A mobile robot's steel deck carries four posts, and the posts carry a cabinet with an arm. This part is the wall between the two front posts. Datum: middle of the wall's foot, on the deck.

- Posts: 30 mm square, mild steel, inner faces at ±190 mm.
- Deck: 5 mm thick, with slots 30.2 × 3.6 mm at ±130 mm to locate the wall.
- A plastic cover rests on the wall's top edge, 187 mm up.
- A 12 mm light strip is stuck across the outside, from 56 to 68 mm up.
- Sensor leads and a 20 A charging lead pass through at 90 to 115 mm up, near the middle and near ±110 mm. Push-on rubber edge guards for 3 mm plate keep them off the cut edges.
- A 70 mm wide socket plate joins the top edge, centred 130 mm to one side.
- Load: 250 N sideways at the post tops in a skidding stop.
- Dry indoor use; 300 a year.

The wall has to brace two posts, let leads through and hold a light strip. Mild steel welds to the posts and deck, and a laser cuts the whole outline from 3 mm sheet without tooling.

The plate is 380 mm wide, so it fills the space between the posts, and 187 mm high to meet the cover. Two 30 mm tabs drop into the deck slots and place it for welding. They are 4 mm long, so they end 1 mm short of the deck's underside.

Three windows, 87 × 82 mm with 15 mm corners, run from 75 to 157 mm up. The leads pass there, and the strip keeps an unbroken band below. Webs 40 mm wide remain between the windows. If two of them take the whole 250 N, each sees 125 N × 41 mm / 800 mm³ = 6 MPa. The 30 mm band on top holds the socket plate.

CAD program (CadQuery, mm):

```python
"""Front frame, drawn lying flat: x runs along the wall, y up from the deck, z through the sheet. The origin is the middle of the foot."""

import cadquery as cq

COVER_TOP = 350
SHELL_T = 3
POST_Y = 205
POST = 30
PLATE_Z = 155
PLATE_T = 5
FRAME_T = 3
DECK = PLATE_Z + PLATE_T
FRAME_H, END_FRAME_L = COVER_TOP - SHELL_T - DECK, 2 * POST_Y - POST
TAB = 30
END_TABS = (-130, 130)

length = END_FRAME_L

windows = (
    cq.Workplane("XY")
    .center(0, FRAME_H / 2 + 22.5)
    .rarray(length / 3, 1, 3, 1)
    .rect(length / 3 - 40, FRAME_H - 105)
    .extrude(FRAME_T)
    .edges("|Z")
    .fillet(15)
)

result = (
    cq.Workplane("XY")
    .box(length, FRAME_H, FRAME_T, centered=(True, False, False))
    .pushPoints([(x, 1 - PLATE_T) for x in END_TABS])
    .box(TAB, PLATE_T - 1, FRAME_T, centered=(True, False, False))
    .cut(windows)
)
```
